Two of a drone's four rotors turn anticlockwise seen from above, and need 200,000 propellers a year. Each lifts 0.42 N at 4,700 rpm and about 0.63 N at 5,700 rpm, with up to 10.6 mN m from the shaft. The shaft ends in a hexagon head, 3.0 mm across flats and 3.6 mm high, tapped M1.6 from above; it rests on a bearing whose face is the datum. A motor hood rises to 2.9 mm below the datum, 15 to 20 mm from the axis. The next rotor, of the same size, is 149 mm away. Beginners will hit grass, walls and fingers, and owners change propellers themselves.

Large, slow blades need the least power, so I go to 137 mm, which leaves 12 mm to the next disc. Polypropylene bends in a crash and springs back, and moulding gives hub and two blades in one shot.

Seen from above, the chord is greatest, 22.6 mm, at 21 mm radius and narrows towards the tip. The blade stands at 16 to 17.5 degrees over most of its length, with the leading edge high for anticlockwise turning. It thins from 1.5 mm at the root to 0.9 mm at the tip. Its trailing edge passes about 2 mm over the motor hood.

A hexagonal pocket, 3.1 mm across flats, takes the torque, so the screw only has to hold the propeller down. The screw bears on a 1.2 mm web, in a recess 4 mm wide that sinks its head. One screw is all that an owner has to undo. But the clockwise propellers fit the same head, and a wrong one pushes its corner down and tips the drone over at take-off. So both blades carry a letter A on top near the root, 3 mm high and raised 0.2 mm, and owners can replace like with like. I ask the clockwise propeller's designer for a B of the same size in its place: an A reads the same in a mirror, so a plain mirror image of this part would bear an A too. For owners who take all four off, the drone's leaflet must show that A goes front right and rear left.

The part in CadQuery (millimetres):

```python
"""Propeller CCW. z points up; the bearing's face, the datum, lies at z = 1.0."""

import math
import cadquery as cq

HEAD_AF = 3.0
HEAD_SUNK = 4.6
BLADE = [(0, 3.0, -3.0, 4.5, 3.7, 1.5), (7, 5.8, -6.9, 5.3, 2.4, 1.5), (14, 7.9, -11.3, 6.2, 0.9, 1.4), (21, 8.9, -13.7, 6.8, 0.2, 1.3),
         (28, 8.5, -13.0, 6.8, 0.2, 1.2), (35, 7.8, -11.6, 6.8, 0.7, 1.1), (42, 7.2, -10.2, 6.8, 1.4, 1.0), (49, 6.6, -8.8, 6.8, 2.1, 1.0),
         (56, 6.1, -7.4, 6.8, 2.8, 0.9), (63, 5.6, -5.9, 6.8, 3.5, 0.9), (70, 5.1, -4.4, 6.8, 4.2, 0.9)]
PROP_R, BLADE_EDGE, CAMBER = 68.6, 0.7, 0.065
HUB = [(0, -5.1, 3), (7, -2, 2.3), (7, 2, 2.3), (0, 5.1, 3)]
HUB_BAR = [(0, -2.5, 3), (6.4, -1.9, 1.6), (6.4, 1.9, 1.6), (0, 2.5, 3)]
HUB_BAND, HUB_FOOT, HUB_H, HUB_WEB = (2.8, 5.7), 1.4, 7.4, 1.2
LETTER, LETTER_EYE = [(0.3, 3), (1.4, 0), (0.85, 0), (0.6, 0.7)], [(0.4, 1.2), (0, 2.3)]  # right halves of an A and of the gap in it
LETTER_AT, LETTER_H = (14, -3), 0.2


def across_x(half):
    """A whole plan from its right half."""
    return [*half, *[(-c[0], *c[1:]) for c in half[::-1] if c[0]]]


def across_y(half):
    """A whole plan from the half on the +y side."""
    return [*half, *[(c[0], -c[1], *c[2:]) for c in half[::-1] if c[1]]]


def outline(corners):
    """A sketch through corners (x, y, radius if rounded)."""
    sketch = cq.Sketch().polygon([c[:2] for c in corners + corners[:1]])
    for corner in corners:
        if len(corner) > 2:
            x, y, radius = corner
            sketch = sketch.reset().vertices(cq.selectors.NearestToPointSelector((x, y, 0))).fillet(radius)
    return sketch.reset()


def blade_section(row):
    """The closed wire of a blade section, cambered between its leading and trailing edges."""
    x, lead, trail, lead_z, trail_z, thickness = row
    edge, belly = BLADE_EDGE / 2, thickness - BLADE_EDGE / 2
    middle, middle_z = (lead + trail) / 2, (lead_z + trail_z) / 2 + 2 * CAMBER * (lead - trail)
    return (
        cq.Workplane("YZ", origin=(x, 0, 0))
        .moveTo(lead, lead_z + edge)
        .bezier([(middle, middle_z + belly), (trail, trail_z + edge)], includeCurrent=True)
        .lineTo(trail, trail_z - edge)
        .bezier([(middle, middle_z - belly), (lead, lead_z - edge)], includeCurrent=True)
        .close()
        .val()
    )


def make_blade():
    tip = outline(across_y([(3, 20), (55, 20), (60, 6.8), (PROP_R, 5.7, 4.6)]))
    trim = cq.Workplane(origin=(0, 0, -1)).placeSketch(tip).extrude(11)
    return cq.Workplane(obj=cq.Solid.makeLoft([blade_section(row) for row in BLADE])).intersect(trim)


def hand_letter(blade):
    """An A for the anticlockwise hand, which follows the blade's top and stands LETTER_H above it."""
    return (
        cq.Workplane(origin=(*LETTER_AT, 0))
        .polyline(across_x(LETTER)).close()
        .polyline(across_x(LETTER_EYE)).close()
        .extrude(10)
        .intersect(blade.translate((0, 0, LETTER_H)))
    )


def make_propeller_ccw():
    hub, bar = outline(across_x(HUB)), outline(across_x(HUB_BAR))
    band = cq.Workplane(origin=(0, 0, HUB_BAND[0])).placeSketch(hub).extrude(HUB_BAND[1] - HUB_BAND[0])
    foot = cq.Workplane("YX", origin=(0, 0, HUB_BAND[0])).circle(6.2 / 2).extrude(HUB_BAND[0] - HUB_FOOT, taper=3)
    propeller = (
        cq.Workplane(origin=(0, 0, HUB_BAND[1]))
        .placeSketch(hub, bar.moved(cq.Location((0, 0, HUB_H - HUB_BAND[1]))))
        .loft(ruled=True)
        .union(band)
        .union(foot)
    )

    blade = make_blade()
    letter = hand_letter(blade)
    for angle in (0, 180):
        propeller = propeller.union(blade.rotate((0, 0, 0), (0, 0, 1), angle))
        propeller = propeller.union(letter.rotate((0, 0, 0), (0, 0, 1), angle))

    head = cq.Workplane().polygon(6, (HEAD_AF + 0.1) / math.cos(math.pi / 6)).extrude(HEAD_SUNK)
    lead_in = cq.Workplane(origin=(0, 0, HUB_FOOT)).circle((HEAD_AF + 1) / 2).extrude(0.5, taper=45)
    bore = cq.Workplane(origin=(0, 0, HEAD_SUNK)).circle(1.8 / 2).extrude(HUB_H - HEAD_SUNK)
    recess = cq.Workplane("YX", origin=(0, 0, HUB_H)).circle(4.0 / 2).extrude(HUB_H - HEAD_SUNK - HUB_WEB, taper=2)
    pockets = (
        cq.Workplane(origin=(0, 0, HUB_BAND[0] - 1))
        .pushPoints([(4.9, 0), (-4.9, 0)])
        .circle(2.0 / 2)
        .extrude(HUB_BAND[1] - 0.3 - (HUB_BAND[0] - 1), taper=1)
    )
    return propeller.cut(head).cut(lead_in).cut(bore).cut(recess).cut(pockets)


result = make_propeller_ccw()
```
